This part carries a small robot's inner arm on the output of its shoulder reducer, passing 98 N m of peak torque and about 45 N m of tilt, and it must keep grease in and dust out. Heights are from the output face, which is 76 mm across with twelve M4 threads on a 57 mm circle and a hole for a 4 mm dowel midway between two of them; the reducer's fixed body, 90 mm across, ends 4.5 mm below, its flange, 115 mm across, lies 12 mm below, and the pedestal's top lies 13 mm below. The reducer's input shaft, 35 mm across, stands 1 mm above the output face and spins 50 times as fast as the arm. The arm's underside is 6 mm above, with the same hole pattern and a central bore 46 mm across and 3 mm deep, while cables in a 25 mm tube and a bush with 31 mm snap fingers occupy the axis. A block hanging from the arm leaves 58 mm of radius, and 400 are needed yearly.

Torque sets the joint: 98 N m on a 28.5 mm radius is 287 N for each of twelve screws. At a friction of 0.12 that needs 2.4 kN of clamping, which M4 screws give. They pass right through the hub, so one set clamps arm, hub and output together.

The hub is turned from 6061, with its holes and seal groove milled afterwards. A recess 3.5 mm deep centres it on the output, and a 45.97 mm spigot centres the arm. Both are turned about one axis. The 38 mm bore clears the spinning input shaft by 1.5 mm all round, and leaves room for the bush's fingers to spring.

An O-ring groove, 2.1 mm wide and 1.15 deep, takes 1.5 mm cord against the output face. Below it a skirt, 92 mm inside, hangs round the reducer's body with 1 mm of gap, ends 2 mm above its flange and shields the joint. The outside flares from 97 to 110 mm, inside the block's 58 mm radius.

CAD program (OpenSCAD, mm):

```openscad
// Shoulder hub. Heights here are from the floor under the robot: the output face lies at z = 310.

$fn = 192;
eps = 0.01;

CLEAR_4 = 4.5;
LEAD_IN = 0.5;
PLAY = 0.03;  // of a pilot in its H7 bore
DOWEL_D = 4;
DOWEL_FREE = 0.02;  // a dowel's hole is reamed so much over size where it slides
INNER_BOTTOM = 316;

// Shoulder drive
BODY = 90;
FACE_Z = 21;
FACE_D = 76;
FACE_CIRCLE = 57;
FACE_SCREWS = 12;
FACE_RING = 66;

SHOULDER_SEAT = 289;
CORD = 1.5;  // O-ring cord
RING_GROOVE = [2.1, 1.15];  // width and depth of its groove
HUB_Z = 300;
HUB_FLARE = [[48.5, 300], [51, 305], [55, 311]];
HUB_BORE = 38;
HUB_SPIGOT = [46, 3];
FACE_PILOT = 3.5;

SHOULDER_FACE = SHOULDER_SEAT + FACE_Z;


// Places its children on a bolt circle.
module ring_of(diameter, count, start = 0) {
    for (k = [0 : count - 1])
        rotate([0, 0, start + 360 * k / count])
            translate([diameter / 2, 0, 0])
                children();
}

// A hole from the output face up through the hub's plate.
module face_hole(d) {
    translate([0, 0, SHOULDER_FACE - eps])
        cylinder(d = d, h = INNER_BOTTOM - SHOULDER_FACE + 2 * eps);
}

// The O-ring's groove against the output face.
module face_groove() {
    translate([0, 0, SHOULDER_FACE - eps])
        linear_extrude(RING_GROOVE[1] + eps)
            difference() {
                circle(d = FACE_RING + CORD + RING_GROOVE[0]);
                circle(d = FACE_RING + CORD - RING_GROOVE[0]);
            }
}

// Half the section of the hub, from [radius, height] corners.
module shoulder_hub_section() {
    skirt = BODY / 2 + 1;
    pilot = (FACE_D + PLAY) / 2;
    spigot = (HUB_SPIGOT[0] - PLAY) / 2;
    top = INNER_BOTTOM + HUB_SPIGOT[1] - 0.5;
    mouth = SHOULDER_FACE - FACE_PILOT;

    inside = [
        [HUB_BORE / 2, top],
        [HUB_BORE / 2, SHOULDER_FACE],
        [pilot, SHOULDER_FACE],
        [pilot, mouth + LEAD_IN],
        [pilot + LEAD_IN, mouth],
        [skirt, mouth],
        [skirt, HUB_Z]
    ];
    outside = [
        [HUB_FLARE[2][0], INNER_BOTTOM],
        [spigot, INNER_BOTTOM],
        [spigot, top - LEAD_IN],
        [spigot - LEAD_IN, top]
    ];
    polygon(concat(inside, HUB_FLARE, outside));
}

difference() {
    rotate_extrude()
        shoulder_hub_section();

    face_groove();

    // output screws
    ring_of(FACE_CIRCLE, FACE_SCREWS)
        face_hole(CLEAR_4);

    // dowel
    ring_of(FACE_CIRCLE, 1, 180 / FACE_SCREWS)
        face_hole(DOWEL_D + DOWEL_FREE);
}
```
